A hinged jaw on a wafer fork turns on two short pins, one each side. This block carries the left pin's bush. Datum: the fork's centre line and top face, and the pivot's axis across them, 0.5 mm above the face.

- Bush: 4.5 mm outside, 5 long, flange 7.5 × 0.75. The jaw's side is 17 mm from the centre line and needs 0.05 mm of play to the flange.
- Fork: 4 mm thick, relieved underneath to 2.6 mm from 1 mm behind the axis forward, with a window from 6 mm ahead of the axis to 9 behind, out to 29 mm. M3 threads 14 mm behind the axis, 22.8 and 47.8 mm out.
- The jaw swings 4.6 mm above the fork at its lowest.
- A sensor's beam crosses the screw line 34 mm out, 0.8 mm above the fork. The sensor starts 24 mm behind the axis.
- Load: 43 N up, 55 N forward.
- 600 a year.

The axis lies almost in the fork's face, so the bush has to sit partly inside the window. The block is therefore an angle: a lug that dips 3.5 mm into the window, and a 4 mm foot on the fork behind it. It stays above the underside of the fork's 4 mm part and below the swinging jaw.

The lug is 10 mm wide and starts 17.8 mm out, which leaves room for flange and play. Its hole is reamed to 4.48 mm for a press fit.

The foot runs out to 52 mm, so two M3 screws 25 mm apart keep the block square. The jaw's lift pries about the foot's rear edge: 43 × 19 / 5 = 163 N on the screws. A tunnel 6 mm wide and 2 mm high under the foot lets the beam through.

It is milled from 6061-T6 bar, then polished and anodised, as it lies beside the wafer.

CAD program (OpenSCAD, mm):

```openscad
// Left pivot block.

$fn = 96;

CLEARANCE_3 = 3.4;
PRESS = 0.02;
PIVOT_X = -93;
PIVOT_Z = 0.5;
JAW_TONGUE = 17;
BUSH_D = 4.5;
BUSH_FLANGE_T = 0.75;
BUSH_PLAY = 0.05;
PIVOT_BLOCK_W = 10;
PIVOT_BLOCK_H = 4;
PIVOT_BLOCK_R = 2;
PIVOT_LUG = 8;
PIVOT_FOOT_X = -79;
PIVOT_FOOT_Y = 52;
PIVOT_SCREW_PITCH = 25;
PIVOT_BLOCK_Y = JAW_TONGUE + BUSH_PLAY + BUSH_FLANGE_T + PIVOT_BLOCK_W / 2;
BEAM_WAY = [34, 6, 2];  // a wafer sensor looks through under the foot: place, width, height
eps = 0.01;

lug = PIVOT_LUG / 2;
nose = PIVOT_X - lug;
toe = PIVOT_FOOT_X - PIVOT_BLOCK_W / 2;
heel = PIVOT_FOOT_X + PIVOT_BLOCK_W / 2;
inner = PIVOT_BLOCK_Y - PIVOT_BLOCK_W / 2;
outer = PIVOT_BLOCK_Y + PIVOT_BLOCK_W / 2;

module block(xs, ys, zs) {
    translate([xs[0], ys[0], zs[0]])
        cube([xs[1] - xs[0], ys[1] - ys[0], zs[1] - zs[0]]);
}

module plan() {
    r = PIVOT_BLOCK_R;
    // rounded outer corners and inner corner
    offset(r = r) offset(delta = -r)
        offset(r = -r) offset(delta = r)
            polygon([
                [nose, inner], [heel, inner], [heel, PIVOT_FOOT_Y],
                [toe, PIVOT_FOOT_Y], [toe, outer], [nose, outer]
            ]);
    // the nose stays square
    translate([nose, inner])
        square([PIVOT_LUG, PIVOT_BLOCK_W]);
}

// An angle: its foot is screwed down, and its lug holds a bush of the jaw's pivot.
// x = 0 lies 93 mm behind the pivot's axis, and forward is -x; y = 0 is the fork's centre line, and z = 0 its top face.
module pivot_block() {
    difference() {
        translate([0, 0, PIVOT_Z - lug])
            linear_extrude(PIVOT_BLOCK_H - PIVOT_Z + lug)
                plan();

        // space under the foot
        block([PIVOT_X + lug, heel + eps], [inner - eps, PIVOT_FOOT_Y + eps], [-PIVOT_LUG, 0]);

        // beam way
        block([toe - eps, heel + eps],
              [BEAM_WAY[0] - BEAM_WAY[1] / 2, BEAM_WAY[0] + BEAM_WAY[1] / 2],
              [-eps, BEAM_WAY[2]]);

        // bush
        translate([PIVOT_X, outer + eps, PIVOT_Z])
            rotate([90, 0, 0])
                cylinder(d = BUSH_D - PRESS, h = PIVOT_BLOCK_W + 2 * eps);

        // pivot screws
        for (k = [0, 1])
            translate([PIVOT_FOOT_X, PIVOT_BLOCK_Y + k * PIVOT_SCREW_PITCH, -eps])
                cylinder(d = CLEARANCE_3, h = PIVOT_BLOCK_H + 2 * eps);
    }
}

mirror([0, 1, 0]) pivot_block();
```
